- Carries a rescue buoy's control box inside the hull, over a hatch in the underside. The unit is built on the bench and lifted in from below.
- Datum: the hatch's outer seal face, at its centre; x forward, y to port, up is into the hull.
- Opening 144 x 160 mm, corners 16. On the face, the seal leaves 144 x 198 mm.
- Four M4 inserts at (-42, -89), (42, -89), (-42, 89) and (30, 89), scattering by 1%. Each screw has a 12 mm washer under its head and a steel sleeve, 6 mm outside and 4 mm long.
- The box stands on the tray's metal lid, a channel with its sides down, 130.2 mm inside along x, 104 long. Four M4 screws enter fore and aft at y = ±36, 49 mm up.
- A radio antenna and a satellite receiver stick to the underside. The antenna needs about 50 mm clear of sheet metal.
- Unit 0.6 kg; about 2 kN in a flat landing, by estimate.
- Ribs in the hatch cover, at y = ±34 and ±44, end 4.8 mm below the datum. They catch the tray when the buoy lands on its hatch.
- 800 a year; no money for another mould.

An antenna sits directly underneath, so the tray has to be plastic. Without a mould, that means ABS sheet, 4 mm thick, routed to shape and bent hot into a channel.

The channel is 130 mm wide, 120 long and 61 high, and passes the opening with 7 mm to spare fore and aft, which the lid and its screw heads need. Two tongues carry the floor out to 192 mm. They rest on the hull's outer face, where the screws hold them.

Where the tongues leave the walls, 20 mm round reliefs let them flex without a notch. In a landing on the hatch the floor sinks 0.8 mm, and then the cover's ribs catch it. The 8 mm screw holes leave 1 mm all round the sleeves, which takes up the inserts' scatter. One hole is 12 mm off the pattern, so the unit fits one way only.

Four 5 mm holes in the walls take threaded inserts for the lid's screws. Two 26 mm finger holes in the floor let the fitter hold the unit as it goes in.

CAD program (CadQuery, mm):

```python
"""Tray. z = 0 is the floor's underside, 4 mm below the hatch's seal face."""

import cadquery as cq

KEY = 12  # one screw stands that far off the pattern, so that the tray fits one way only
TRAY_SCREWS = [(x, side * 89) for side, off in ((-1, 0), (1, KEY)) for x in (-42, 42 - off)]
TRAY_T = 4
TRAY_HALF, TRAY_L, TRAY_H, TONGUE = 65, 120, 61, (108, 192, 8)
TRAY_HOLE_D = 8
FINGER_HOLES, FINGER_D = [(-8, -22), (-8, 22)], 26
RELIEF_D = 20  # where the tongues leave the walls, so that they flex without a notch
RELIEFS = [(i * TONGUE[0] / 2, j * (TRAY_L + RELIEF_D) / 2) for i in (-1, 1) for j in (-1, 1)]
SIDE_SCREW_Y, SIDE_SCREW_Z, TRAY_INSERT_D = 36, 53, 5


def channel(half, length, height, thick):
    """A sheet bent up at both sides: the outside half width and height."""
    outside, inside = (
        cq.Workplane("XY", origin=(0, 0, inset))
        .box(2 * (half - inset), length, height - inset, centered=(True, True, False))
        .edges("|Y and <Z")
        .fillet(2 * thick - inset)
        for inset in (0, thick)
    )
    return outside.cut(inside)


tongue = (
    cq.Workplane("XY")
    .rect(TONGUE[0], TONGUE[1])
    .extrude(TRAY_T)
    .edges("|Z")
    .fillet(TONGUE[2])
    .cut(cq.Workplane("XY").pushPoints(RELIEFS).circle(RELIEF_D / 2).extrude(TRAY_T))
)
screw_holes = cq.Workplane("XY").pushPoints(TRAY_SCREWS).circle(TRAY_HOLE_D / 2).extrude(TRAY_T)
finger_holes = cq.Workplane("XY").pushPoints(FINGER_HOLES).circle(FINGER_D / 2).extrude(TRAY_T)
side_holes = (
    cq.Workplane("YZ")
    .pushPoints([(side * SIDE_SCREW_Y, SIDE_SCREW_Z) for side in (1, -1)])
    .circle(TRAY_INSERT_D / 2)
    .extrude(TRAY_HALF, both=True)
)

result = (
    channel(TRAY_HALF, TRAY_L, TRAY_H, TRAY_T)
    .edges("|X and >Z")
    .fillet(TONGUE[2])
    .union(tongue)
    .cut(screw_holes)
    .cut(finger_holes)
    .cut(side_holes)
)
```
